This is the lamp head's half of a tilt joint, loaded with 5 N m and made 20,000 times a year. Measured from the tilt axis, an 8 mm bolt, the head's flat foot is 18 mm above, 36 mm wide and 38 mm deep, with captive M4 nuts at 11 mm to each side and 12.5 mm to front and rear; a moulding scar may stand 0.4 mm proud within 2 mm of its front or rear edge. Below is a fork about 14.3 mm wide at the axis, its cheeks rounded to a 13 mm radius about that axis, with a floor 13.3 mm down that must stop the tilt at 90 degrees each way, and two rubber washers, 1 mm thick, 25.5 mm outside and 13.5 mm inside, go between fork and part.

A plate for the foot and a tongue for the fork make one injection moulding in PA6-GF30.

The tongue is 12.2 mm thick; with both washers it fills 14.2 mm of the fork. The washers stretch over a 14 mm hub that stands 0.7 mm proud, which centres them but still lets the fork press on rubber. Inside the rim the tongue is cored to a 3 mm web, so the washers bear near their outer edge, where friction has the longest arm.

A 4.5 mm web runs up to the plate. Its edges lie 13.3 mm from the axis and land on the fork's floor at 90 degrees.

The plate is 30 x 38 x 4.5 mm with four clearance holes. Over the 25 mm between screws, 5 N m pulls about 100 N on each. Both ends are stepped 0.5 mm to clear the scar.

The part in FreeCAD (millimetres):

```python
"""Hinge lug."""

from math import radians, tan

import FreeCAD as App
import Part
from FreeCAD import Vector

DRAFT = 0.6
PLAY = 0.2  # on moulded running fits
BARREL_R = 13
BARREL_W = 30
TONGUE_W = 12.2
NECK = 19
GRIP_T = 1
GRIP_HUB = 14
SWING_R = 13.3
PLATE_Z, PLATE_T, GATE_STEP = 13.5, 4.5, (2.2, 0.5)
LUG_SCREWS = [(x, y) for x in (-11, 11) for y in (-12.5, 12.5)]
POD_DEPTH = 38

ORIGIN = Vector(0, 0, 0)
X_AXIS = Vector(1, 0, 0)


def rectangle(at, w, h):
    """A horizontal w x h wire centred on a point."""
    corners = [(-w / 2, -h / 2), (w / 2, -h / 2), (w / 2, h / 2), (-w / 2, h / 2), (-w / 2, -h / 2)]
    return Part.makePolygon([at + Vector(x, y, 0) for x, y in corners])


def block(at, w, h, rise, taper=DRAFT):
    """A drafted block on a base of w x h; a negative rise goes down, a negative taper widens."""
    less = 2 * abs(rise) * tan(radians(taper))
    base = rectangle(at, w, h)
    end = rectangle(at + Vector(0, 0, rise), w - less, h - less)
    return Part.makeLoft([base, end], True, True)


def bar(x, z, w, h, length, taper=DRAFT):
    """A bar along +x, drafted on all four sides; its base at x is w wide and stands h up from z."""
    less = length * tan(radians(taper))
    wedge = Part.makeWedge(
        z, 0, -w / 2, -w / 2 + less, z + less,
        z + h, length, w / 2, w / 2 - less, z + h - less,
    )
    # the wedge narrows along its y: turn y to x, x to z and z to y
    wedge.rotate(ORIGIN, Vector(1, 1, 1), 240)
    wedge.translate(Vector(x, 0, 0))
    return wedge


def gate_steps():
    """Either end of the lug's plate clears the gate's scar on the housing's foot."""
    width, depth = GATE_STEP
    return [
        block(Vector(0, side * POD_DEPTH / 2, PLATE_Z + PLATE_T - depth), BARREL_W, 2 * width, 2 * depth, -DRAFT)
        for side in (-1, 1)
    ]


# one half of the tongue and plate, drafted away from the middle
tongue = Part.makeCone(
    BARREL_R, BARREL_R - TONGUE_W / 2 * tan(radians(DRAFT)), TONGUE_W / 2, ORIGIN, X_AXIS
)
neck = bar(0, 0, NECK - 3, PLATE_Z + 1, TONGUE_W / 2)
plate = bar(0, PLATE_Z, POD_DEPTH, PLATE_T + 1, BARREL_W / 2)
above = Part.makeBox(
    2 * BARREL_W, 2 * POD_DEPTH, 5, Vector(-BARREL_W, -POD_DEPTH, PLATE_Z + PLATE_T)
)
half = tongue.fuse(neck).fuse(plate.cut(above))
lug = half.fuse(half.mirror(ORIGIN, X_AXIS)).removeSplitter()

for step in gate_steps():
    lug = lug.cut(step)

# a web whose edges stop the tilt on the fork's floor
lug = lug.fuse(Part.makeBox(4.5, 2 * SWING_R, PLATE_Z, Vector(-4.5 / 2, -SWING_R, 0)))

# cored; each friction washer lies on the rim, round the hub
core_depth = TONGUE_W / 2 - 1.5
core = Part.makeCone(
    BARREL_R - 4,
    BARREL_R - 4 - core_depth * tan(radians(1)),
    core_depth,
    Vector(-TONGUE_W / 2, 0, 0),
    X_AXIS,
)
core = core.fuse(bar(-TONGUE_W / 2, 0, NECK - 9, PLATE_Z - 0.5, core_depth, 1)).removeSplitter()
lug = lug.cut(core).cut(core.mirror(ORIGIN, X_AXIS))

# the hub, drafted within the cores and straight beyond the rim
hub_r = GRIP_HUB / 2
hub_root = hub_r + core_depth * tan(radians(1))
hub_end = TONGUE_W / 2 + 0.7 * GRIP_T
profile = Part.makePolygon(
    [
        Vector(-hub_end, 0, 0),
        Vector(-hub_end, hub_r, 0),
        Vector(-TONGUE_W / 2, hub_r, 0),
        Vector(-1.5, hub_root, 0),
        Vector(1.5, hub_root, 0),
        Vector(TONGUE_W / 2, hub_r, 0),
        Vector(hub_end, hub_r, 0),
        Vector(hub_end, 0, 0),
        Vector(-hub_end, 0, 0),
    ]
)
hub = Part.Face(profile).revolve(ORIGIN, X_AXIS, 360)
bore = Part.makeCylinder(4 + PLAY / 2, BARREL_W, Vector(-BARREL_W / 2, 0, 0), X_AXIS)
screws = [Part.makeCylinder(2 + PLAY, PLATE_T, Vector(x, y, PLATE_Z)) for x, y in LUG_SCREWS]

result = lug.fuse(hub).cut(bore)
for screw in screws:
    result = result.cut(screw)

Part.show(result)
```
